Inside a robot's hull, a toothed belt turns the camera turret, close to loose leads. Design the guard that keeps them apart, and that also holds the still half of a slip ring.

- Datum: the turret's axis at the deck's top, z up, y along the belt.
- Two pulleys, 42 mm over their flanges, lie at y = 0 and 52.5, from z = -62.3 to -49.8. The second has 1.5 mm of travel either way along y, to tighten the 225 mm belt.
- The turning spindle, 25 mm across, ends at z = -66. A retaining ring on it reaches down to z = -63.5.
- The slip ring's shaft comes out below: 12 mm across with two flats 10 mm apart, down to z = -69. It must not turn, and its small bearings must carry no side load.
- Four leads leave it, three of 2.5 mm and one of 4 mm. Hold each about 20 mm from the axis near z = -80.
- Two posts with M3 threads end at x = ±29.5, y = 25, z = -47.
- Dry, -20 to about 60 °C: up to 40 °C outside, and some 20 K more from the 37 W in the closed hull. Quantity: 100 a year.

Tub, shaft holder and cable clips would be three or four pieces in sheet metal. Printed in PA12 powder they are one, with no tool and no supports, and nylon is springy enough for the clips.

The tub follows the belt with an inside radius of 22.5 mm, which clears the pulleys' flanges by 1.5 mm. Tightening the belt can't use that up: 1.5 mm outward would stretch the belt by 3 mm, or 1.3%, far more than its cords give. Its wall is 1.5 mm, and its floor at z = -64.3 clears the retaining ring by 0.8 mm. Two ears, 3 mm thick, meet the posts.

Below the spindle a small cup goes down to z = -69. Its 2 mm floor has a hole with two flats, 0.4 mm larger all round than the slip ring's shaft. The flats stop the shaft from turning, and the play keeps side load off its bearings.

Four clips hang below at a radius of 20 mm. Each mouth is 0.8 of its lead's diameter, so the lead snaps in, and a slit above lets the jaws spring.

CAD program (FreeCAD, mm):

```python
"""Belt guard. A tub round belt and pulleys. Under the spindle's end a hole with two flats holds the slip ring's shaft, and a clip takes each lead."""

import math
import FreeCAD as App
import Part
from FreeCAD import Vector

PLAY = 0.3  # between printed pieces
DECK_RIB_X = 24
INSERT_BOSS = (8.5, 9.5)
M3_CLEAR = 3.4
LEAD = 2.5  # thin cable of two to four cores
SPINDLE_D = 24.99  # g6: the turret slides into its bearings by hand
BELT_PITCH = 3  # HTD 3M
BELT_TEETH = 75
PULLEY_TEETH = 40
BELT_C = (BELT_TEETH - PULLEY_TEETH) * BELT_PITCH / 2
GUARD = (22.5, 1.5, -64.3, -47)  # round belt and pulleys: inside radius, wall, floor, top
GUARD_SCREWS = [(s * 29.5, DECK_RIB_X + 1) for s in (-1, 1)]
CLIP = (20, -81.5, 3)  # under the guard, one for each lead from the slip ring: radius, height, width
SLIP_SHAFT = (12, 10, -69)  # stands still in the guard's hole with two flats: diameter, across its flats, its end
FORK = (2, 0.4)  # the floor with that hole: thickness, and its play round the shaft, so that it puts no load on the slip ring's bearings
TURRET_LEADS = {"tilt servo": (45, LEAD), "camera": (135, 4), "lamp right": (225, LEAD), "lamp left": (315, LEAD)}  # angle, diameter
BRACKET_T = 3


def slot(a, b, r, bottom, top):
    """Upright slot-shaped block of end radius r, round the points a and b."""
    a, b = Vector(*a, bottom), Vector(*b, bottom)
    along = (b - a).normalize() * r
    side = Vector(-along.y, along.x, 0)
    edges = [
        Part.LineSegment(a - side, b - side).toShape(),
        Part.Arc(b - side, b + along, b + side).toShape(),
        Part.LineSegment(b + side, a + side).toShape(),
        Part.Arc(a + side, a - along, a - side).toShape(),
    ]
    return Part.Face(Part.Wire(edges)).extrude(Vector(0, 0, top - bottom))


def slip_shaft_outline(grow, z):
    r = SLIP_SHAFT[0] / 2 + grow
    x = SLIP_SHAFT[1] / 2 + grow
    y = math.sqrt(r**2 - x**2)
    edges = [
        Part.LineSegment(Vector(x, -y, z), Vector(x, y, z)).toShape(),
        Part.Arc(Vector(x, y, z), Vector(0, r, z), Vector(-x, y, z)).toShape(),
        Part.LineSegment(Vector(-x, y, z), Vector(-x, -y, z)).toShape(),
        Part.Arc(Vector(-x, -y, z), Vector(0, -r, z), Vector(x, -y, z)).toShape(),
    ]
    return Part.Face(Part.Wire(edges))


(inside, wall, floor, top), (circle, level, wide), (thick, play) = GUARD, CLIP, FORK

guard = slot((0, 0), (0, BELT_C), inside + wall, floor - wall, top)

bracket = slot(*GUARD_SCREWS, INSERT_BOSS[0] / 2, top - BRACKET_T, top)
for x, y in GUARD_SCREWS:
    bracket = bracket.cut(Part.makeCylinder(M3_CLEAR / 2, BRACKET_T + 2, Vector(x, y, top - BRACKET_T - 1)))
guard = guard.fuse(bracket)
guard = guard.cut(slot((0, 0), (0, BELT_C), inside, floor, top))

end = SLIP_SHAFT[2]
guard = guard.fuse(Part.makeCylinder(SPINDLE_D / 2 + 2 * PLAY + wall, floor - end, Vector(0, 0, end))).removeSplitter()
guard = guard.cut(Part.makeCylinder(SPINDLE_D / 2 + 2 * PLAY, 10, Vector(0, 0, end + thick)))
guard = guard.cut(slip_shaft_outline(play, end).extrude(Vector(0, 0, thick)))

clips = []
for angle, d in TURRET_LEADS.values():
    inner = circle - wide / 2
    low = level - d / 2 - 1
    clip = Part.makeBox(wide, d + 2 * wall, floor - wall - low, Vector(inner, -d / 2 - wall, low))
    clip = clip.cut(Part.makeCylinder(d / 2 + 0.1, wide + 2, Vector(inner - 1, 0, level), Vector(1, 0, 0)))
    # its mouth, and a slit that lets its jaws spring
    clip = clip.cut(Part.makeBox(wide + 2, 0.8 * d, 4 * d, Vector(inner - 1, -0.4 * d, level - 2 * d)))
    clips.append(clip.rotated(Vector(0, 0, 0), Vector(0, 0, 1), angle))

result = guard.multiFuse(clips).removeSplitter()
Part.show(result)
```
